Please close the rear half of the crawler's belly and carry two circuit boards there. x from the centre line, y forward of the rear axle, z up from the rails' undersides, in mm.

The rails are 10 thick at x = ±48 and end at y = −160. Their undersides have M4 threads at y = −125 and −35. The front half has its own cover, starting at y = −9.5.

The boards stand on M3 pillars at x = ±33: one at y = −83 and −17, the other at y = −126 and −96, with its rear edge at −131. They weigh about 0.2 kg and are plugged from above. The crawler runs on 230 V mains, so the pan must be earthed through the rails, with 0.1 ohm at most.

A 12 mm recovery bar crosses at y = −151, z = 14. A 3 mm rope leaves its middle aft and slopes down to the pipe floor; nothing may chafe it. The rear should be closed against grit as far as the rope allows. 20 a year.

With so little to carry, 1.5 mm sheet is enough: 5052, laser-cut and bent. It is 106 mm wide, flush with the rails' outer faces, and hangs on four M4 screws. It ends 0.5 mm short of the front cover.

The rope decides the rear. A straight lip, 15 mm high, behind the rail ends would stand in its way. So the lip is folded in three parts. The two outer ones, each 10 mm wide, stand 2 mm behind the rails. The middle one, 82 mm wide, moves forward to y = −134.5. There it is 10.5 mm ahead of the bar and 2 mm behind the rear board, and covers that board's full 76 mm. The rope alone would need a lip only 44 mm wide, but that would leave a way 21 mm wide open between each of its ends and the rail, and grit from below could reach the board there. Now 2 mm stay open at each rail, to relieve the fold and let the lip in between the rails; fine grit can still pass there, beside the board.

Behind it the floor is open from rail to rail, 86 mm wide, so the rope can leave downward without touching sheet. The edges are tumbled in case it swings against one.

The boards' pillars are pressed into 4.2 mm holes, so no nuts are needed below. The rearmost two stand only 7 mm ahead of the middle lip, and are pressed in after it is folded, as they would foul the punch. The pan is anodised black, but left bare under the heads of its four screws, because the anodising insulates. The screws go in dry, without threadlocker, and earth the pan through the rails; the bond is to be tested on each crawler.

CAD program (FreeCAD, mm):

```python
"""Belly pan. x and y are the brief's, but the rails' undersides lie at z = 44."""

import math
import FreeCAD as App
import Part
from FreeCAD import Vector

RAIL_T, RAIL_X, RAIL_Z0 = 10, 48, 44
RAIL_Y0 = -160
SHEET_T, SHEET_R = 1.5, 1.5
PAN_LIP, PAN_GAP = 15, 2
SEAM_Y = -10
PAN_SCREW_YS = (-125, -35)
GUARD_Y, GUARD_W, GUARD_RELIEF = -134.5, 82, 2  # the pan is open round the line; the middle of its lip stands ahead of the bar, and nearly fills the way between the rails
CORNER_RELIEF = 1
CARD_W, CARD_L, STOP_L, CARD_INSET, CARD_GAP = 76, 76, 40, 5, 3
DRIVER_Y = -50
STOP_Y = -(CARD_L + STOP_L) / 2 - CARD_GAP  # from a driver to its stop board
CARD_HOLES, STOP_HOLES = ([(x * (CARD_W / 2 - CARD_INSET), y * (length / 2 - CARD_INSET)) for x in (-1, 1) for y in (-1, 1)] for length in (CARD_L, STOP_L))
CLEAR = {2.5: 2.7, 3: 3.4, 4: 4.5, 5: 5.5}
CLINCH = {3: (4.2, 6.3, 1.5), 4: (5.4, 7.9, 2)}  # hole, body, height
PAN_Z = RAIL_Z0 - SHEET_T
PAN_Y0 = RAIL_Y0 - PAN_GAP - SHEET_T
PAN_W = 2 * RAIL_X + RAIL_T
GUARD_ROOT = GUARD_Y + SHEET_T + SHEET_R + CORNER_RELIEF
PAN_SCREWS = [(x, y) for x in (-RAIL_X, RAIL_X) for y in PAN_SCREW_YS]
PAN_STANDOFFS = [(x, DRIVER_Y + y) for x, y in CARD_HOLES] + [(x, DRIVER_Y + STOP_Y + y) for x, y in STOP_HOLES]


def bent_sheet(y0, width):
    """A sheet from the seam to a lip whose outside is at y0; SHEET_R is the inner radius."""
    x = -width / 2
    outer = SHEET_R + SHEET_T
    yc, zc = y0 + outer, PAN_Z + outer  # centre of the bend
    top = PAN_Z + PAN_LIP

    def middle(r):
        return Vector(x, yc - r * math.sqrt(0.5), zc - r * math.sqrt(0.5))

    a = Vector(x, y0, top)
    b = Vector(x, y0, zc)
    c = Vector(x, yc, PAN_Z)
    d = Vector(x, SEAM_Y, PAN_Z)
    e = Vector(x, SEAM_Y, PAN_Z + SHEET_T)
    f = Vector(x, yc, PAN_Z + SHEET_T)
    g = Vector(x, y0 + SHEET_T, zc)
    h = Vector(x, y0 + SHEET_T, top)
    section = Part.Wire([
        Part.LineSegment(a, b).toShape(),
        Part.Arc(b, middle(outer), c).toShape(),
        Part.LineSegment(c, d).toShape(),
        Part.LineSegment(d, e).toShape(),
        Part.LineSegment(e, f).toShape(),
        Part.Arc(f, middle(SHEET_R), g).toShape(),
        Part.LineSegment(g, h).toShape(),
        Part.LineSegment(h, a).toShape(),
    ])
    return Part.Face(section).extrude(Vector(width, 0, 0))


PAN_HOLES = [(PAN_SCREWS, CLEAR[4]), (PAN_STANDOFFS, CLINCH[3][0])]

pan = bent_sheet(PAN_Y0, PAN_W)

# way for the recovery line
way_w = GUARD_W + 2 * GUARD_RELIEF
way = Part.makeBox(way_w, GUARD_ROOT - PAN_Y0 + 1, PAN_LIP + 2, Vector(-way_w / 2, PAN_Y0 - 1, PAN_Z - 1))
pan = pan.cut(way)
pan = pan.fuse(bent_sheet(GUARD_Y, GUARD_W)).removeSplitter()

bores = [Part.makeCylinder(d / 2, SHEET_T, Vector(x, y, PAN_Z)) for holes, d in PAN_HOLES for x, y in holes]
pan = pan.cut(Part.makeCompound(bores))

result = pan
Part.show(result)
```
